We need 800 shafts a year for a drone motor whose bell turns round the outside. The magnets and the propeller hub are both fixed to the bell, so drive torque does not pass through the shaft. It guides the bell and holds it down against 100 N of thrust.

Heights are from the lower face of the lower bearing. The two bearings have 10 mm bores and 13.8 mm inner rings, and lie from 0 to 6 and from 18.5 to 24.5 mm, with a loose spacer between them. The upper one sits under a fixed lip with a 19.5 mm opening. The bell's ceiling is at 28 mm; its 10.00 mm bore runs from there to 36 mm. The hub above has a 10.3 mm hole and ends at 40.5 mm.

A 13.5 mm washer for an M4 screw, 1.5 mm thick, lies against the lower bearing, and another on the hub. Damp air flows past.

With no drive torque to carry, fit and straightness matter more than strength. I choose 303 stainless, which turns cleanly and needs no plating on the bearing seats. The shaft is turned and tapped from both ends, and the journal is ground afterwards.

The journal is 10 mm and takes both bearings. A grinding wheel cannot finish a sharp corner at the collar: it would leave a radius there, and one larger than the 0.3 mm corner of the bearing's bore can hold the upper ring off the collar. So the journal has a turned relief groove beside the collar, 1 mm wide and 0.2 mm deep, in which the wheel runs out. The groove leaves 5 mm of journal under the 6 mm ring. Above it a 13 mm collar, 3.5 mm high, fills the space between the upper inner ring and the bell's ceiling. It passes through the fixed lip with room to spare. The seat above is 10.03 mm, a press fit in the bell, and the collar tells the fitter when it is home.

Both ends have M4 threads, 8 mm deep. The lower end stops 0.6 mm inside the bearing, so its screw clamps washer, rings and spacer against the collar instead of bottoming on the shaft. The upper end stops 0.2 mm below the hub's face for the same reason.

The part in build123d (millimetres):

```python
"""Motor shaft. Its z = 0 lies 9 mm below the lower face of the lower bearing, so heights here are 9 mm more than in the brief."""

from build123d import *

PITCH = {2: 0.4, 2.5: 0.45, 3: 0.5, 4: 0.7, 5: 0.8, 8: 1.25}
POD_TOP = 9
BEARING_BORE = 10
POST_SEAT_DEEP = 1.5
POST_TOP = 35
POST_LIP = 1.5
PRELOAD_SPRING = (21.8, 17, 1.5)
LOWER_BEARING_Z = POD_TOP - POST_SEAT_DEEP + PRELOAD_SPRING[2]
SHAFT_COLLAR_D = 13
RELIEF_W, RELIEF_DEEP = 1, 0.2  # the grinding wheel runs out here, beside the collar
BELL_CEILING = 37
YOKE_TOP = 49.5
Z = Vector(0, 0, 1)
ON = (Align.CENTER, Align.CENTER, Align.MIN)


def facing(at, direction):
    """A place whose z points along the direction."""
    return Plane(origin=at, z_dir=direction).location


def hole(at, along, d, depth, **more):
    """A hole from its mouth inward; more: tap and tap_depth, ream, countersink."""
    return {"at": Vector(at), "along": Vector(along), "d": d, "depth": depth, **more}


def tapped(at, along, size, length, through=False):
    pitch = PITCH[size]
    return hole(at, along, round(size - pitch, 2), length + (0 if through else 2 * pitch), tap=size, tap_depth=length, through=through)


def cut_holes(*groups):
    """Cuts the holes from the piece that is being built; threads stand at their major diameter."""
    for h in (h for group in groups for h in group):
        with Locations(facing(h["at"], h["along"])):
            Cylinder(h["d"] / 2, h["depth"], align=ON, mode=Mode.SUBTRACT)
            if "tap" in h:
                Cylinder(h["tap"] / 2, h["tap_depth"], align=ON, mode=Mode.SUBTRACT)
            if "countersink" in h:
                Cone(h["countersink"] / 2, h["d"] / 2, (h["countersink"] - h["d"]) / 2, align=ON, mode=Mode.SUBTRACT)


def section(*profiles):
    """The half section of a turned piece, from its (radius, z) corners."""
    with BuildSketch(Plane.XZ) as sketch:
        Polygon(*(p for profile in profiles for p in profile), align=None)
    return sketch.sketch


def on_axis(profile):
    """Closes an outer profile along the axis."""
    return [(0, profile[-1][1]), (0, profile[0][1])]


SHAFT_FROM, SHAFT_TO, SHAFT_R = LOWER_BEARING_Z + 0.6, YOKE_TOP - 0.2, BEARING_BORE / 2
SHAFT_JOURNAL = [(SHAFT_R - 0.4, SHAFT_FROM), (SHAFT_R, SHAFT_FROM + 0.4), (SHAFT_R, POST_TOP - POST_LIP - RELIEF_W), (SHAFT_R - RELIEF_DEEP, POST_TOP - POST_LIP - RELIEF_W),
                 (SHAFT_R - RELIEF_DEEP, POST_TOP - POST_LIP), (SHAFT_COLLAR_D / 2, POST_TOP - POST_LIP), (SHAFT_COLLAR_D / 2, BELL_CEILING)]
SHAFT_SEAT = [(SHAFT_R + 0.015, BELL_CEILING), (SHAFT_R + 0.015, SHAFT_TO - 0.4), (SHAFT_R - 0.4, SHAFT_TO)]
SHAFT_THREADS = [tapped((0, 0, SHAFT_FROM), Z, 4, 8), tapped((0, 0, SHAFT_TO), -Z, 4, 8)]

with BuildPart() as shaft:
    revolve(section(SHAFT_JOURNAL, SHAFT_SEAT, on_axis(SHAFT_JOURNAL + SHAFT_SEAT)))
    cut_holes(SHAFT_THREADS)

result = shaft.part
```
